Two equal spur gears in a robot's wrist stand too far apart to mesh, and a wheel between them is to carry the drive across. Each has module 1.5, 48 teeth and a face of 12 mm; seen from the first, the second lies 104 mm below, and the wheel's fixed pin, 12 mm thick, lies 52 below and 30 to the side. It turns on a sealed ball bearing of 12 × 28 × 8 in grease, between a wall 3 mm from one side of the gears and a cover 5 mm from the other. A gear brings in up to 34 N m, either way round, and the wheel runs at up to 5,300 rpm; 400 a year.

The pin is 60 mm from both gears, so module 1.5 gives 32 teeth.

The tooth force is 34 / 0.036 = 940 N. Since the gears stand 120° apart about the pin, the two forces add up to about 2.1 times that on the bearing, some 2 kN in the worse direction. The outer ring turns against this load, so its seat is 0.01 mm tight. A lip 2 mm thick stops the bearing on one side, and the seat is 10 mm deep, so the bearing lies wholly inside the 12 mm face.

Between the bearing and the tooth roots 8 mm of steel remain, enough to case harden the teeth and keep a tough core. The blank is turned from 16MnCr5 bar and hobbed. The flanks stay as hardened, and the teeth are cut 0.09 mm thin to allow for distortion. The bearing's seat is turned to size after hardening, which can move it by more than the 0.01 mm of its fit.

CAD program (build123d, mm):

```python
"""Idler, about its pin's axis; z runs from the wall, which lies at z = 64, toward the cover."""

import math
from typing import NamedTuple
from build123d import *

UP, DOWN, FAR, NEAR, REAR, FRONT = (Vector(v) for v in ((0, 0, 1), (0, 0, -1), (0, 1, 0), (0, -1, 0), (1, 0, 0), (-1, 0, 0)))
KEY = {15: (5, 2.3), 22: (6, 2.8), 35: (10, 3.3)}  # DIN 6885: width, and depth in the hub, by shaft
K5 = 0.01
BACKLASH = 0.06
EDGE = 0.5


class Turned(NamedTuple):
    """A stepped round piece along z from `start`: (diameter, z where it ends) outside and inside, and a circlip groove (d, z, width)."""
    start: float
    outside: list
    inside: list = []
    groove: tuple = ()

    @property
    def end(self):
        return self.outside[-1][1]


def square_to(at, out, x=None):
    return Plane(origin=at, x_dir=x or (FAR if abs(Vector(out).X) > 0.9 else REAR - Vector(out) * Vector(out).X), z_dir=out)


def polar(r, angle):
    return r * math.cos(math.radians(angle)), r * math.sin(math.radians(angle))


MAIN_MODULE = 3
PINION_1 = 24


class Motor(NamedTuple):
    """AC servo with brake and encoder; its flange lies on z = 0 and its shaft points down."""
    side: float
    flange: float
    stator: float
    brake: float
    plinth: tuple
    cap: tuple
    pilot: tuple
    shaft: tuple
    bolts: float
    screw: int
    box: tuple  # terminal box: width, y from and to, z from and to


MAIN = Motor(176, 18, 135, 175, (120, 190), (100, 245), (114.3, 4), (35, 79), 100, 12, (135, 88, 116, 60, 235))
SMALL = Motor(130, 14, 135, 172, (96, 180), (94, 233), (110, 6), (22, 55), 72.5, 8, (88, 65, 74, 122, 172))
PINION_ONE = Turned(-83, [(MAIN_MODULE * (PINION_1 + 2), -47), (58, -MAIN.pilot[1] - 2)], [(MAIN.shaft[0], -MAIN.pilot[1] - 2)])
WRIST_MODULE = 2
WRIST_CENTRES = 98
CASE_DEEP = 90
CASE_ROOF = 12
WHEEL_TEETH = {4: 64, 5: 58, 6: 52}
PINION_TEETH = {axis: WRIST_CENTRES - count for axis, count in WHEEL_TEETH.items()}
WHEEL_Z = {4: (-78, -64), 5: (-52, -38), 6: (-28, -14)}
SHAFT = {4: (34.925, 3.175, 34), 5: (25.4, 3.4, 25), 6: (15.875, 0, 15)}  # stock, wall, ground size
SPLINE_COUNT, SPLINE_W, SPLINE_DEEP, SPLINE_PLAY = 6, 4, 1.4, 0.12  # straight-sided splines; the wheels are hardened as broached, and have this play at flanks and crests


def tip(count, module=WRIST_MODULE):
    return module * (count + 2)


def splined_bore(d):
    return d - 2 * SPLINE_DEEP + 0.9


WHEEL = {4: Turned(-127, [(50 + K5, -CASE_DEEP), (58, -89), (72, WHEEL_Z[4][0]), (tip(WHEEL_TEETH[4]), WHEEL_Z[4][1])], [(36, -125), (splined_bore(SHAFT[4][2]), -88), (39, -82), (45, -74), (47 - K5, WHEEL_Z[4][1])]),
         5: Turned(-86, [(35 + K5, WHEEL_Z[4][1]), (38.5, -63), (46, WHEEL_Z[5][0]), (tip(WHEEL_TEETH[5]), WHEEL_Z[5][1])], [(27, -84), (splined_bore(SHAFT[5][2]), -53), (30, -45), (32 - K5, WHEEL_Z[5][1])]),
         6: Turned(-55, [(20 + K5, WHEEL_Z[5][1]), (23.5, -37), (30, WHEEL_Z[6][0]), (tip(WHEEL_TEETH[6]), WHEEL_Z[6][1]), (23.5, -CASE_ROOF), (20 + K5, -5)], [(16, -53), (splined_bore(SHAFT[6][2]), -5)])}
PINION = {axis: Turned(min(low - 1, -56), [(38, low - 1)] * (low > -50) + [(tip(PINION_TEETH[axis]), high + 1), (38, -SMALL.pilot[1] - 1)], [(SMALL.shaft[0], -SMALL.pilot[1] - 1)]) for axis, (low, high) in WHEEL_Z.items()}
CHEEK_OUT = -64
SIDE_MODULE = 1.5
SIDE_TEETH = 48
IDLER_TEETH = 32
SIDE_GEAR = Turned(-CHEEK_OUT, [(23, 67), (tip(SIDE_TEETH, SIDE_MODULE), 79)], [(SHAFT[6][2], 79)])
IDLER = Turned(67, [(tip(IDLER_TEETH, SIDE_MODULE), 79)], [(24, 69), (28 - K5, 79)])


def outline(points, plane=Plane.XY, radius=0):
    """A closed sketch through points; a third number rounds that corner."""
    with BuildSketch() as sketch:
        with BuildLine():
            Polyline([p[:2] for p in points], close=True)
        make_face()
        for p in points:
            if r := p[2] if len(p) > 2 else radius:
                fillet(sketch.vertices().sort_by_distance((*p[:2], 0))[0], r)
    return plane * sketch.sketch


def round_body(points, plane=Plane.XY):
    """A half section of (radius, height) turned about the plane's normal."""
    with BuildPart() as part:
        revolve(outline(points, Plane.XZ), axis=Axis.Z)
    return plane * part.part


def hole_cutters(holes):
    r, core, (sink, sunk) = holes.d / 2, holes.core / 2, holes.sink
    mouth = [(0, 0.5), (sink / 2, 0.5), (sink / 2, -sunk)] if sink else [(0, 0.5)]
    thread = [(r, -holes.depth), (core, -holes.depth)] if holes.kind == "tap" else []
    bore = [(0, -sunk)] if holes.kind == "face" else [(r, -sunk if sink else 0.5), *thread, (core, -holes.drilled), (0, -holes.drilled - 0.6 * core)]
    cutter = round_body(mouth + bore)
    return [square_to(p, holes.out) * cutter for p in holes.spots]


def drill(*patterns):
    if patterns:
        add([cutter for holes in patterns for cutter in hole_cutters(holes)], mode=Mode.SUBTRACT)


def contour(start, steps, side):
    """(radius, z) along the steps, with each proud corner chamfered; side is 1 outside and -1 inside."""
    points, z, beyond = [], start, -side * 1e9
    sizes = [beyond, *(d / 2 for d, _ in steps), beyond]
    for k, (d, end) in enumerate(steps):
        r = d / 2
        c = min(EDGE, (end - z) / 2.5)
        before, after = (d > 0 and side * (r - n) > 2 * c for n in (sizes[k], sizes[k + 2]))
        points += ([(r - side * c, z), (r, z + c)] if before else [(r, z)]) + ([(r, end - c), (r - side * c, end)] if after else [(r, end)])
        z = end
    return points


def turn(piece):
    inside = contour(piece.start, piece.inside or [(0, piece.end)], -1)
    axis = [k for k, p in enumerate(inside) if p[0] == 0]
    revolve(outline(contour(piece.start, piece.outside, 1) + [p for k, p in enumerate(inside) if k not in axis[1:-1]][::-1], Plane.XZ), axis=Axis.Z)
    if piece.groove:
        d, z, width = piece.groove
        add(round_body([(d / 2, z), (d, z), (d, z + width), (d / 2, z + width)]), mode=Mode.SUBTRACT)


def flank(module, count, backlash):
    """(radius, half the tooth's angle) from root to tip of an involute of 20 degrees."""
    pitch = module * count / 2
    base, root = pitch * math.cos(math.radians(20)), pitch - 1.25 * module
    involute = lambda r: math.tan(a := math.acos(min(base / r, 1))) - a
    return [(r, (math.pi * module / 2 - backlash) / (2 * pitch) + involute(pitch) - involute(r)) for r in (root + 2.25 * module * k / 4 for k in range(5))]


def cut_teeth(module, count, low, high):
    """Spur teeth, with a tooth on +x."""
    side = [polar(r, 180 / count - math.degrees(a)) for r, a in flank(module, count, BACKLASH * module)]
    with BuildSketch(Plane.XY.offset(low - 0.2)) as gap:
        with BuildLine():
            other = [(x, -y) for x, y in side]
            Spline(side)
            Polyline(side[-1], (side[-1][0] + module, side[-1][1]), (side[-1][0] + module, other[-1][1]), other[-1])
            Spline(other)
            Line(other[0], side[0])
        make_face()
    extrude([Rot(0, 0, 360 * (k + 0.5) / count) * gap.sketch.face() for k in range(count)], amount=high - low + 0.4, dir=UP, mode=Mode.SUBTRACT)


def hub_spline(d, crests=SPLINE_PLAY):
    with BuildSketch() as broach:
        Circle((d + crests) / 2)
        with PolarLocations(d / 2, SPLINE_COUNT):
            Rectangle(2 * SPLINE_DEEP, SPLINE_W - SPLINE_PLAY, mode=Mode.SUBTRACT)
    return broach.sketch


def broach_spline(d, low, high, crests=SPLINE_PLAY):
    extrude(Pos(0, 0, low) * hub_spline(d, crests), amount=high - low, dir=UP, mode=Mode.SUBTRACT)


def cut_keyway(bore, low, high):
    width, deep = KEY[bore]
    with Locations((0, 0, low)):
        Box(bore / 2 + deep, width, high - low, align=(Align.MIN, Align.CENTER, Align.MIN), mode=Mode.SUBTRACT)


GEARS = {"pinion 1": (PINION_ONE, MAIN_MODULE, PINION_1), "side gear": (SIDE_GEAR, SIDE_MODULE, SIDE_TEETH), "idler": (IDLER, SIDE_MODULE, IDLER_TEETH),
         **{f"pinion {axis}": (PINION[axis], WRIST_MODULE, PINION_TEETH[axis]) for axis in PINION}, **{f"wheel {axis}": (WHEEL[axis], WRIST_MODULE, WHEEL_TEETH[axis]) for axis in WHEEL}}


def toothed(blank):
    """From where to where a blank's widest step runs."""
    k = max(range(len(blank.outside)), key=lambda i: blank.outside[i][0])
    return blank.outside[k - 1][1] if k else blank.start, blank.outside[k][1]


name = "idler"
holes = ()
keyed = False
spline = 0

blank, module, count = GEARS[name]
with BuildPart() as wheel:
    turn(blank)
    cut_teeth(module, count, *toothed(blank))
    if keyed:
        cut_keyway(blank.inside[0][0], blank.start, blank.end)
    if spline:
        broach_spline(spline, blank.start, blank.end)
    drill(*holes)

result = wheel.part
```
